- Heart of a handpiece gimbal: it tilts in a fork and carries the handpiece's upright spindle. Both axes must cross at one point, which is the datum.
- Fork: ears 19 mm apart; two 4 mm stub shafts on the tilt axis reach in to 4.6 mm from the datum and must sit fast.
- Spindle: 4 mm, in two flanged bearings 4 × 9 × 4 mm, flange 10.3 × 1 mm. The handpiece's coupling starts 13.5 mm above the datum; a 0.5 mm spacer lies under it.
- Angle sensor: 12 mm across, 3 mm thick, with a side outlet 5 mm wide; its seat lies 5 mm beyond the lower bearing's flange seat.
- Tilt-sensor link: M2 shoulder screw on the left, 14.5 mm below the datum.
- Soft stop: 7 mm sleeve, centred 16.2 mm behind the datum; tilt ends near 45 degrees.
- Load: 20 N any way. 150 a year.

Two shafts cannot both pass through one point, so the spindle runs through and the tilt axis is split into stubs. Each stub presses into the wall beside the spindle's bore and ends just short of it.

The block is 6061, milled to 18 × 16 × 31 mm and black anodised. The width leaves 0.5 mm to each ear. The depth sets the tilt: the flat face, 8 mm from the axis, meets the sleeve when 16.2 × cos θ = 8 + 3.5, which is 44.8 degrees. The contact then lies 11.4 mm up the face, so the top at 12 mm still catches it.

The bearings' flange seats are 23 mm apart, to keep the handpiece from rocking. Below them the bore widens in steps for flange, magnet and sensor; the ledge fixes the sensor's distance, and a side slot lets its leads out. All these diameters share one axis.

The part in OpenSCAD (millimetres):

```openscad
// Pitch block.

$fn = 96;

SENSOR_GAP = 1;
MAGNET_HEAD = 1.4;
MAGNET_PILOT = 0.4;
PITCH_CRANK_R = 14.5;
BLOCK_X = [-9, 9];
BLOCK_HALF = 8;
BLOCK_Z = [-19, 12];
BLOCK_R = 1;
LEAD_SLOT = 5;
YAW_SPAN = 23;

LEAD_IN = 0.3;
SHAFT_PRESS = 0.03;
BEARING_PRESS = 0.01;
TAP_D = 2;

// F684ZZ, a flanged miniature ball bearing
BORE = 4;
OUTSIDE = 9;
LIP = 1;
WELL = 10.5;    // across the room for flange and magnet
MAGNET = 2;
SENSOR = 12;    // across the sensor's seat
// From the flange's seat to the ledge on which the sensor lies.
LEDGE = LIP + MAGNET_HEAD - MAGNET_PILOT + MAGNET + SENSOR_GAP;

eps = 0.4;

left = BLOCK_X[0];
right = BLOCK_X[1];
foot = BLOCK_Z[0];
top = BLOCK_Z[1];

module blank() {
    translate([left, -BLOCK_HALF, foot])
        linear_extrude(top - foot)
            offset(r = BLOCK_R) offset(delta = -BLOCK_R)
                square([right - left, 2 * BLOCK_HALF]);
}

// A through hole along z with a lead-in at its start.
module reamed(d, depth) {
    r = d / 2;
    rotate_extrude()
        polygon([
            [0, -eps], [r + LEAD_IN, -eps], [r + LEAD_IN, 0],
            [r, LEAD_IN], [r, depth + eps], [0, depth + eps]
        ]);
}

// A pivot's bearing seat, with the sensor's seat and the slot for its leads at the far end.
module cartridge(length, span, notch) {
    well_depth = length - span;
    sensor_depth = well_depth - LEDGE;

    translate([0, 0, well_depth])
        reamed(OUTSIDE - BEARING_PRESS, span);
    translate([0, 0, -eps]) {
        cylinder(d = WELL, h = well_depth + eps);
        cylinder(d = SENSOR, h = sensor_depth + eps);
        linear_extrude(sensor_depth + eps)
            hull() {
                circle(d = LEAD_SLOT);
                translate([notch, 0]) circle(d = LEAD_SLOT);
            }
    }
}

difference() {
    blank();

    translate([0, 0, foot])
        cartridge(top - foot, YAW_SPAN, right);

    // pitch shaft
    translate([left, 0, 0]) rotate([0, 90, 0])
        reamed(BORE - SHAFT_PRESS, right - left);

    // M2 thread into the well
    translate([left - eps, 0, -PITCH_CRANK_R]) rotate([0, 90, 0])
        cylinder(d = TAP_D, h = -left - WELL / 2 + 2 * eps);
}
```
